Each of the four bridge wheels turns on two sealed ball bearings, size 6208, on a fixed 40 mm axle. We need a piece that keeps the two inner rings apart.

Take the wheel's outer face as datum. The wheel is 80 mm wide and the bearings are 18 mm wide, flush with each face. Their outer rings rest against a shoulder inside the wheel, and the bore between the shoulders is 72 mm. The inner rings are 50 mm in outside diameter. The axle doesn't turn, and the wheel turns around your piece.

At worst, one wheel takes 1.4 kN sideways, and it passes from one inner ring to the other. The seals keep the space clean. The axle must slide through freely at assembly. That makes 120 a year.

The length follows from the wheel: 80 - 2 x 18 = 44 mm, the same as the shoulder between the outer rings. Sideways load still goes through the balls, but pushing the inner rings together doesn't force one bearing against the other.

What is left to choose is the wall. An outside diameter of 50 mm covers the inner rings' faces without touching the seals, and it stays 11 mm clear of the turning wheel. The 40.5 mm bore slips over the axle. That leaves 675 mm² of steel, and 1.4 kN is only about 2 MPa, so plain S235 is enough.

I turn it from tube, which leaves little to bore out and gets both faces square. The 0.5 mm chamfers keep burrs off the bearing faces. A black finish will do behind the seals.

The model, in CadQuery:

```python
"""Bearing spacer. Its end at z = 0 lies 18 mm inside the wheel's outer face, and z runs on into the wheel."""

import cadquery as cq

WHEEL_W = 80
AXLE_D = 40
WHEEL_BEARING = (AXLE_D, 80, 18)

outside = 50
inside = 40.5
length = WHEEL_W - 2 * WHEEL_BEARING[2]
edge = 0.5

result = (
    cq.Workplane("XY")
    .circle(outside / 2)
    .circle(inside / 2)
    .extrude(length)
    .edges("%CIRCLE")
    .chamfer(edge)
)
```
